We want one stepped gear for all five gearboxes of a robot vacuum, so 150,000 a year. Depths count from the motor's mounting face.

The motor's nylon pinion has 12 teeth of module 0.5, shifted +0.3, at depth 2.2 to 5.3 and 15 mm from this gear's axis. This gear drives a nylon gear of module 0.6, shifted −0.3, at depth 5.5 to 9.1. That has 48 teeth at 18 mm, or in the roller's gearbox 36 teeth at 14.4 mm. Both stages must keep these centre distances, and the first must be 4:1, the second 4:1 or 3:1. The gear turns on a fixed 2 mm steel pin between a floor at depth 1.8 and a thrust boss at 9.5. In the roller's gearbox a 3.7 mm boss stands 14.4 mm from the axis, beside the first stage. The worst load is 0.076 N m for moments, the top speed 2400 rpm. The gearbox is greased and closed.

Both mating gears are nylon, so this one is acetal, which runs on nylon with less wear than on itself. At 150,000 a year it is moulded, with both rows of teeth in one mould half so that they stay concentric.

The ratios give 48 teeth of module 0.5 and 12 of module 0.6. Twelve teeth would be undercut, so the small row is shifted +0.3 and the large one −0.3, which keeps the centre distances standard. The large row's tip radius is 12.35 mm, which clears the 3.7 mm boss by 0.2.

At 0.076 N m the small row carries 0.076 / 0.0036 = 21 N. On 3.6 mm of face, with a form factor of a third, that is 29 MPa at the root, fine for moments.

The large row is 2.8 mm wide on a 2 mm web. The gear is 7.2 mm long in a room of 7.7, with a 5 mm collar at the floor, and its bore is 2.1 mm.

The model, in CadQuery:

```python
"""First gear."""

import math
import cadquery as cq

LAYER_1 = (2.4, 5.2)
LAYER_2 = (5.5, 9.1)
CASE_DEPTH = 14.9
PINION_TEETH = 12
SHIFT = 0.3
BACKLASH = 0.16
PIN_D = 2
MODULES = (0.5, 0.6, 0.7)
STEP_TEETH = 48
STEP_WEB = 2


def toward(distance, angle):
    return distance * math.cos(math.radians(angle)), distance * math.sin(math.radians(angle))


def level(z):
    return cq.Workplane("XY", origin=(0, 0, z))


def teeth(plane, module, count, shift):
    """A 20 degree involute gear with a tooth on +x."""
    pitch, pressure = module * count / 2, math.radians(20)
    base, root, tip = pitch * math.cos(pressure), pitch - module * (1.25 - shift), pitch + module * (1 + shift)

    def half(r):
        roll = math.acos(min(base / r, 1))
        return math.degrees((math.pi / 2 + 2 * shift * math.tan(pressure) - BACKLASH / 2) / count + math.tan(pressure) - pressure - math.tan(roll) + roll)

    low = base if base > root + module / 5 else root
    middle = (low + tip) / 2
    outline = plane
    for k in range(count):
        right, left = (
            {r: toward(r, k * 360 / count + s * half(r)) for r in (root, low, middle, tip)}
            for s in (-1, 1)
        )
        outline = outline.lineTo(*right[root]) if k else outline.moveTo(*right[root])
        if low > root:
            outline = outline.lineTo(*right[low])
        outline = (
            outline.threePointArc(right[middle], right[tip])
            .lineTo(*left[tip])
            .threePointArc(left[middle], left[low])
        )
        if low > root:
            outline = outline.lineTo(*left[root])
    return outline.close()


def step_gear(stage, layer, top):
    rim = MODULES[stage] * (STEP_TEETH - 9)
    gear = teeth(level(layer[0]), MODULES[stage], STEP_TEETH, -SHIFT).extrude(layer[1] - layer[0])
    recess = level(layer[0]).circle(rim / 2).circle(6 / 2).extrude(layer[1] - STEP_WEB - layer[0])
    pinion = teeth(level(layer[1]), MODULES[stage + 1], PINION_TEETH, SHIFT).extrude(top - layer[1])
    boss = level(layer[0]).circle(5 / 2).extrude(-0.3)
    bore = level(0).circle((PIN_D + 0.1) / 2).extrude(CASE_DEPTH)
    return gear.cut(recess).union(pinion).union(boss).cut(bore)


def make_first_gear():
    return step_gear(0, LAYER_1, LAYER_2[1] + 0.2)


result = make_first_gear()
```
